This is the outer covering of a survey drone's detachable left wing panel. It gives the wing its shape and resists twist. Ten a year. Datum: trailing edge at the inner end, on the underside; x forward, y outward, z up, in mm.

- Length 890; outside section 240 chord, 32 high, flat below for 197 from the trailing edge.
- Bonds to a root rib at y 0 to 20, foam cores (3 thick against the skin, with webs from lower to upper surface at x 112 and at x 157 to 183), a servo frame at y 417 to 481, a rear spar whose back is at x 55.5, and a tip spigot over the last 12.
- An aileron fills the space behind the spar from y 20 outward; its hinge strip bonds to the upper surface over the spar.
- A servo, 44 long over its lugs, with its arm moving beside it, goes in from below at x 112, y 449. Its cover has four 2.2 mm screws, 56 × 40 apart.
- Twist at 25 m/s: 2.2 N m.

A thin sheet can take this section because it curves in one direction only. I cut polycarbonate by laser and bend it hot round the leading edge, so a single piece runs from the lower trailing edge round the nose to the upper one. There is no joint in the airflow at the front.

The sheet is 0.5 mm thick. With the rear spar it closes a tube of about 4,600 mm². A twist of 2.2 N m then gives 2,200 / (2 × 4,600 × 0.5) = 0.5 MPa of shear, which is little for polycarbonate. But it would buckle a bare skin: the underside is flat for about 140 mm ahead of the spar's back, and 0.5 mm sheet of that width gives way at about 0.15 MPa. The cores' webs leave only about 50 mm free, which raises this to about 1.2 MPa even before the foam lining is counted. So the skin must be bonded to the cores all over, against buckling as well as dents.

Both surfaces are cut back to x 55.5 from y 20 outward for the aileron; the full chord remains over the root rib. The servo opening is 47 × 49 mm with rounded corners, in the flat underside. It interrupts the tube: the shear that its 47 mm would carry, 0.24 N/mm × 47 = 11 N, goes round it through the skin beside it and the servo frame, so the frame must be bonded all round the opening. Four 2.6 mm holes round it clear the cover's screws.

The model, in build123d:

```python
"""Left panel skin."""

import math
from functools import cache
from build123d import *

WING_SECTION = [(197, 160, 13), (1, 7, 115), (1, 26, 30), (1, 100, 20), (1, 320, 14)]
WING_SKIN = 0.5
PANEL_L = 890
TIP_SPIGOT = 12
RIB_W = 20
SERVO_BAY_Y = (RIB_W + PANEL_L - TIP_SPIGOT) / 2
AILERON_CHORD = 55
HINGE_GAP = 1
WING_AFT = AILERON_CHORD + HINGE_GAP / 2
SERVO_LUGS = 44
ARM_PLANE = 19.5
WING_SERVO_AT = (112, 8)
COVER_SCREWS = (56, 40)


def rad(angle):
    return math.radians(angle)


def polar(r, angle):
    return r * math.cos(rad(angle)), r * math.sin(rad(angle))


def block(xs, ys, zs):
    """A box between two values on each axis."""
    (x0, x1), (y0, y1), (z0, z1) = sorted(xs), sorted(ys), sorted(zs)
    return Solid.make_box(x1 - x0, y1 - y0, z1 - z0, Plane((x0, y0, z0)))


def walk(steps, start, inset=0.0):
    """Flats and arcs, turning left from (start, inset): the edges, the last point and the last heading."""
    at, heading, edges = Vector(start, inset), 0, []
    for k, (flat, radius, angle) in enumerate(steps):
        end = at + Vector(*polar(flat - start * (k == 0), heading))
        centre = end + Vector(*polar(radius - inset, heading + 90))
        middle, after = (centre + Vector(*polar(radius - inset, heading - 90 + angle * f)) for f in (0.5, 1))
        edges += [Edge.make_line(at, end), Edge.make_three_point_arc(end, middle, after)]
        at, heading = after, heading + angle
    return edges, at, heading


def last_flat(steps, aft, inset=0.0):
    """Length and end of the flat that runs back from the last arc to aft."""
    _, at, heading = walk(steps, 0, inset)
    length = (aft - at.X) / math.cos(rad(heading))
    return length, at + Vector(*polar(length, heading))


def sheet_section(steps, thickness, start, last):
    """The section of a sheet that is bent along the steps."""
    edges, ends = [], []
    for inset in (0, thickness):
        run, at, heading = walk(steps, start, inset)
        ends.append(at + Vector(*polar(last, heading)))
        edges += [*run, Edge.make_line(at, ends[-1])]
    return Face(Wire([*edges, Edge.make_line(*ends), Edge.make_line((start, 0), (start, thickness))]))


def skin_section(steps, thickness):
    return sheet_section(steps, thickness, 0, last_flat(steps, 0)[0])


def prism(face, y0, y1, hanging=False):
    """A section drawn out along y; hanging turns its flat side up."""
    plane = Plane((0, y0, 0), (1, 0, 0), (0, 1 if hanging else -1, 0))
    return Solid.extrude(plane * face, (0, y1 - y0, 0))


@cache
def make_left_panel_skin():
    x = WING_SERVO_AT[0]
    with BuildPart() as skin:
        add(prism(skin_section(WING_SECTION, WING_SKIN), 0, PANEL_L))
        add(block((-1, WING_AFT), (RIB_W, PANEL_L), (-1, 30)), mode=Mode.SUBTRACT)  # room for the aileron
        with BuildSketch():
            with Locations((x, SERVO_BAY_Y)):
                RectangleRounded(SERVO_LUGS + 3, 2 * ARM_PLANE + 10, 3)
                with GridLocations(*COVER_SCREWS, 2, 2):
                    Circle(1.3)
        extrude(amount=2, mode=Mode.SUBTRACT)
    return skin.part


result = make_left_panel_skin()
```
